- Links a CF16 port to a brazed ceramic insulator with four electrical pins; forms part of the vacuum wall.
- All heights run outward from the CF16 sealing face.
- Port side: 34 mm flange, knife edge 18.3 mm, recess 21.4 mm. Six M4 studs on a 27 mm circle end at 11.5 mm and take nuts 3.2 mm high and 7 mm across flats.
- Insulator side: a thin Kovar ring with a flat brim, 26.9 mm across and 20 mm in the bore, is brazed in with its brim's underside at 30 mm.
- A cover with a 29.1 mm socket is brazed over the outer end, which lies at 36 mm.
- Four 1.6 mm pins at 40 V run through on a 7.9 mm square.
- 1e-10 mbar inside, air outside, 250 °C bake-out.
- 80 needed a year.

The insulator's ring is wider than the CF16 bore, so the part has to widen between its ends. I turn flange, neck and cone in one from 304L, which leaves no weld between knife edge and braze.

The neck stays slim, 17 mm outside, up to 18 mm from the face. The flange is 7.5 mm thick, and a nut slipped in past a stud's end occupies about 12 to 15 mm, so it passes before the cone begins. A long screw couldn't get in past the cone, but the stud and nut can. The flange's holes are 4.4 mm.

The 15 mm bore leaves 1.1 mm between the pins and the steel. From 18 to 29 mm the outside widens to a 29 mm cup with a 27 mm bore. The brim rests on a shoulder 6 mm down, with 0.05 mm all round for braze. Neck and cup walls are both 1 mm; the cone between them is thicker and forms the shoulder.

CAD program (CadQuery, mm):

```python
"""Neck. The sealing face is z = 0, and outward is -z."""

from math import cos, radians, sin, tan
import cadquery as cq

EDGE = 0.5  # broken edges
CF16_D, CF16_T, CF16_PCD, CF16_HOLE, CF16_RECESS, CF16_KNIFE = 34, 7.5, 27, 4.4, 21.4, 18.3
KNIFE_DEPTH, KNIFE_SLOPE, FLOOR = 0.65, 20, 1.2
NECK_D, CONE_FROM, CONE_TO, CUP_D = 17, 18, 29, 29
NECK_BORE = 15
NECK_L = 36
CUP_BORE = 27
CUP_DEPTH = 6
CUP_THROAT = 18


def circle_of(r, n, start=0):
    return [(r * cos(radians(start + 360 * k / n)), r * sin(radians(start + 360 * k / n))) for k in range(n)]


CF16_HOLES = circle_of(CF16_PCD / 2, 6)


def section(*corners):
    """The half section of a round piece, from (diameter, z) corners."""
    return cq.Workplane("XZ").polyline([(d / 2, z) for d, z in corners]).close()


def knife_edge(recess, tip):
    """From the floor of the recess over the edge to the sealing face, which is z = 0."""
    valley = KNIFE_DEPTH + (recess - tip) / 2 * tan(radians(KNIFE_SLOPE))
    return [(tip - 0.4, -FLOOR), (tip, -KNIFE_DEPTH), (recess, -valley), (recess, 0)]


def rim(d, z0, z1, edge=EDGE):
    """An outside diameter from z0 to z1 with both edges broken."""
    step = edge if z1 > z0 else -edge
    return [(d - 2 * edge, z0), (d, z0 + step), (d, z1 - step), (d - 2 * edge, z1)]


seat = CUP_DEPTH - NECK_L
neck = (
    section((NECK_BORE, -FLOOR), *knife_edge(CF16_RECESS, CF16_KNIFE), *rim(CF16_D, 0, -CF16_T),
            (NECK_D, -CF16_T), (NECK_D, -CONE_FROM), (CUP_D, -CONE_TO), (CUP_D, -NECK_L), (CUP_BORE, -NECK_L),
            (CUP_BORE, seat), (CUP_THROAT, seat), (CUP_THROAT, 1 - CONE_TO), (NECK_BORE, -CONE_FROM - 1))
    .revolve(360, (0, 0), (0, 1))
    .copyWorkplane(cq.Workplane("XY"))
    .pushPoints(CF16_HOLES)
    .hole(CF16_HOLE, CF16_T)
)

result = neck
```
